We need a closure for the back of a surgical saw's barrel. It also presses the motor's carrier forward against a stop.

Take the floor of the barrel's rear recess as datum; the recess is 32.3 mm across. Ahead of the floor come a 31 mm seal bore, 2.2 mm deep, and then an M30 x 1 thread, 11 mm long. The seal is a 28 x 1.5 mm O-ring. The carrier is a tube, 29 mm outside and 25 mm inside, and its end lies 10.4 mm ahead of the floor. The motor's leads bend round just inside it, so leave the middle open. The closure may stand up to 20 mm behind the floor.

Cutting loads go into the barrel, not here; it only has to keep the carrier tight. The saw is too heavy already, so watch the mass. Gloves must not snag on it. It is washed, and steamed at 137 °C. Quantity: 1,500 a year.

Pressing the carrier comes first. The threaded spigot is 10.7 mm long, so it meets the carrier while the head of the cap is still 0.3 mm off the recess floor. The tightening force then goes into the carrier.

I turn the cap from 303 stainless, which needs no coating to bear washing and steam, and passivate it. A 26.5 mm bore, 20.8 mm deep, gives the leads their room. It also removes 551 mm² x 20.8 mm = 11.5 cm³, or about 92 g of steel. The end wall is 3.2 mm thick.

Behind the thread, a 28.6 mm relief holds the O-ring and squeezes it to 1.2 mm in the seal bore. The head is 32 mm across and 13.3 mm long, with its rear edge rounded to 4.5 mm for gloves. Two blind 3 mm holes, 2 mm deep, take a pin spanner and do not break into the sealed space.

CAD program (OpenSCAD, mm):

```openscad
// Rear cap. z runs rearward from the front face of the head, which sits 0.3 mm behind the recess floor.

$fn = 96;

CAP_THREAD = 30;
SEAL_L = 2.5;
SEAL_ROOT = 28.6;
CAP_D = 32;
CAP_L = 13.3;
CAP_R = 4.5;
CAP_SPIGOT = 10.7;
CAP_PCD = 18;
CAP_HOLE = 3;
CAP_HOLE_L = 2;
CAP_OUT = [
    [SEAL_ROOT, -CAP_SPIGOT],
    [CAP_THREAD, 0.7 - CAP_SPIGOT],
    [CAP_THREAD, -SEAL_L],
    [SEAL_ROOT, -SEAL_L],
    [SEAL_ROOT, 0],
    [CAP_D, 0],
];
CAP_IN = [[26.5, CAP_L - 3.2], [26.5, -CAP_SPIGOT]];

eps = 0.01;

// rounded rear edge
rim = [
    for (i = [0 : $fn / 4])
        let (a = i * 360 / $fn)
        [CAP_D / 2 - CAP_R + CAP_R * cos(a), CAP_L - CAP_R + CAP_R * sin(a)]
];

// half section, from the outside over the end face and back down the bore
profile = concat(
    [for (p = CAP_OUT) [p[0] / 2, p[1]]],
    rim,
    [[0, CAP_L], [0, CAP_L - 3.2]],
    [for (p = CAP_IN) [p[0] / 2, p[1]]]
);

module cap() {
    rotate_extrude()
        polygon(profile);
}

difference() {
    cap();

    // for a pin spanner
    for (x = [CAP_PCD / 2, -CAP_PCD / 2])
        translate([x, 0, CAP_L - CAP_HOLE_L])
            cylinder(d = CAP_HOLE, h = CAP_HOLE_L + eps);
}
```
